Two radio boards have to hang above a small quadcopter's controller, with the video aerial lying on top. Design what carries them.

Take the datum midway between two 3 mm metal sleeves at (±18.0, 0), level with their tops, y rearward. An M2 screw goes down through each sleeve; its thread may run from 4.0 to 8.6 mm below the datum. The boards, in their sleeves, are 10.7 x 19.6 mm centred at (−10.1, 1.4) and 11.7 x 22.1 mm at (7.9, 1.0). They are 3.3 mm thick, stuck up with 1 mm tape, and must stay 3 mm above the datum to clear wiring.

The aerial is 4.6 mm thick and runs rearward from (0.7, 2.8), tied at y = 8.9 with a 2.5 mm strap. Its plug, 1.6 x 1.0 mm end on, must pass down near (1.2, 0.8). A cover sits 16.8 mm above the datum. The load is 3 g, at 20 times gravity in a crash. Thirty a year.

The load is only 3 g × 20 = 0.6 N, so the layout decides the shape. It is a PLA print, plate down with both posts upright, and needs no supports.

The posts are 7.6 mm tall. Less 1 mm of tape and 3.3 mm of board, that leaves 3.3 mm for the wiring. With the 1.8 mm plate, the 4 mm sleeve and 4.6 mm of thread, the screw comes to 18 mm, a stock length. Each post is 5 mm across with a 2.3 mm bore, and the screw inside clamps it to the sleeve against side loads.

The plate is 5 mm wide at the ends and widens to 21 x 10.4 mm in the middle, to give the tape a face. A tongue 4 mm wide runs back to y = 11.6, past the tie. A 2.2 mm hole passes the aerial's plug endwise. Inner corners at the tongue and the table have 0.8 mm fillets.

The part in OpenSCAD (millimetres):

```openscad
// Bridge. The origin is on the underside of its plate, in the middle, 7.6 mm above the datum between the sleeves.

$fn = 96;

DECK = 14;
M2_CLEAR = 2.3;
HOLE_SQUARE = 25.5;
HOLE_R = HOLE_SQUARE / sqrt(2);
SPACER_L = 4;
GROMMET_TOP = DECK + SPACER_L;
BRIDGE_TOP = 27.4;
BRIDGE_T = 1.8;
BRIDGE_W = 5;
TABLE_L = 21;
TABLE_W = 10.4;
TONGUE_W = 4;
TONGUE_END = 11.6;  // carries the video aerial
COAX_AT = [1.2, 0.8];
COAX_WAY_D = 2.2;  // the aerial's lead and its plug go down through bridge and tape
BRIDGE_UNDER = BRIDGE_TOP - BRIDGE_T;
POST_L = BRIDGE_UNDER - GROMMET_TOP;
CORNER_R = 0.5;
ROOT_R = 0.8;
eps = 0.01;

module rounded_rectangle(l, w, r) {
    offset(r = r)
        square([l - 2 * r, w - 2 * r], center = true);
}

module plate() {
    difference() {
        // fillets at the roots of the arms and the tongue
        offset(r = -ROOT_R) offset(delta = ROOT_R) {
            square([2 * HOLE_R, BRIDGE_W], center = true);
            rounded_rectangle(TABLE_L, TABLE_W, CORNER_R);
            translate([0, TONGUE_END / 2])
                rounded_rectangle(TONGUE_W, TONGUE_END, CORNER_R);
        }
        translate(COAX_AT)
            circle(d = COAX_WAY_D);
    }
}

module bridge() {
    difference() {
        union() {
            linear_extrude(BRIDGE_T)
                plate();
            // posts, which also round the ends of the plate
            for (x = [-HOLE_R, HOLE_R])
                translate([x, 0, -POST_L])
                    cylinder(d = BRIDGE_W, h = POST_L + BRIDGE_T);
        }
        for (x = [-HOLE_R, HOLE_R])
            translate([x, 0, -POST_L - eps])
                cylinder(d = M2_CLEAR, h = POST_L + BRIDGE_T + 2 * eps);
    }
}

bridge();
```
